In a robot vacuum the brush deck moves with the floor, while the dust bin stays still. We need the flexible air passage between them.

Datum: the deck's pivot axis, with y rearward and z up.

- Deck's throat: a tube ending at y −16, centre at z 6.5. Near its end it measures about 74.5 × 19.5 mm outside, with round corners of about R5.
- Bin bay's wall: rear face at y 2, with an opening 78.4 mm wide whose lower edge is at z 0.6. A rib backs the top from z 22.5. The bin's inlet is centred at z 11.5, and the bin presses a foam gasket forward against whatever stands on this face; there is 3 mm between wall and bin.

The deck swings from 1° down to 6° up. Suction reaches 5 kPa, with grit and some damp. It must barely resist the deck, whose own weight holds the brush down. 60,000 a year.

At 6° the throat's end rises 16 × sin 6° = 1.7 mm, and its upper edge comes about as far rearward. A plain sleeve would buckle into the airstream, so the passage has two folds, each 1.6 mm deep, over a length of 12 mm. The same length takes up the 5 mm climb to the bin's inlet.

EPDM stays supple and stands damp and grit. It is pressed between two mould halves round a mandrel. The folds point inward, so the rubber has to stretch only about 6% to strip off. The wall is 1.1 mm in the passage's cross-section, but only 0.8 mm through the folds' steepest flanks, above and below, which rise 2.85 mm over 3 mm. It is thin enough to follow the deck; whether it stays open at 5 kPa is to be tested.

The front neck is straight for 7 mm, with a 74 × 19 mm bore. It is stretched about 0.5 mm over the throat and seals by its own grip.

At the rear, a flange of 81.2 × 26.2 mm is bonded to the wall and overlaps the opening's sides and lower edge. It also gives the bin's gasket a flat face to press on.

The part in CadQuery (millimetres):

```python
"""Bellows. The deck's pivot axis, the brief's datum, is at y 28, z 27 here; y runs rearward and z up."""

import cadquery as cq

THROAT_HALF, THROAT_LO, THROAT_TOP, THROAT_END, THROAT_RISE = 37, 24, 43, 12, 5  # the bellows climbs to the bin's inlet
BAY_FRONT = 30


def throat_outline(y, more, up=0):
    return (
        cq.Sketch()
        .rect(2 * (THROAT_HALF + more), THROAT_TOP - THROAT_LO + 2 * more)
        .vertices()
        .fillet(5 + more)
        .reset()
        .moved(cq.Location((0, (THROAT_LO + THROAT_TOP) / 2 + up, -y)))
    )


BELLOWS_FRONT, BELLOWS_T, FLANGE_W = THROAT_END - 6, 1.1, 3.6
BELLOWS_END = BAY_FRONT + BELLOWS_T
BELLOWS_FOLDS = [(BELLOWS_FRONT, 0, 0), *((THROAT_END + 1 + 3 * k, 1.6 * (k % 2), THROAT_RISE * k / 4) for k in range(5)), (BELLOWS_END, 0, THROAT_RISE)]  # y, depth and rise

outside = (
    cq.Workplane("XZ")
    .placeSketch(*(throat_outline(y, BELLOWS_T - fold, up) for y, fold, up in BELLOWS_FOLDS))
    .loft(ruled=True)
)
flange = (
    cq.Workplane("XZ")
    .placeSketch(throat_outline(BAY_FRONT, FLANGE_W, THROAT_RISE))
    .extrude(-BELLOWS_T)
)
inside = (
    cq.Workplane("XZ")
    .placeSketch(*(throat_outline(y, -fold, up) for y, fold, up in BELLOWS_FOLDS))
    .loft(ruled=True)
)

result = outside.union(flange).cut(inside)
```
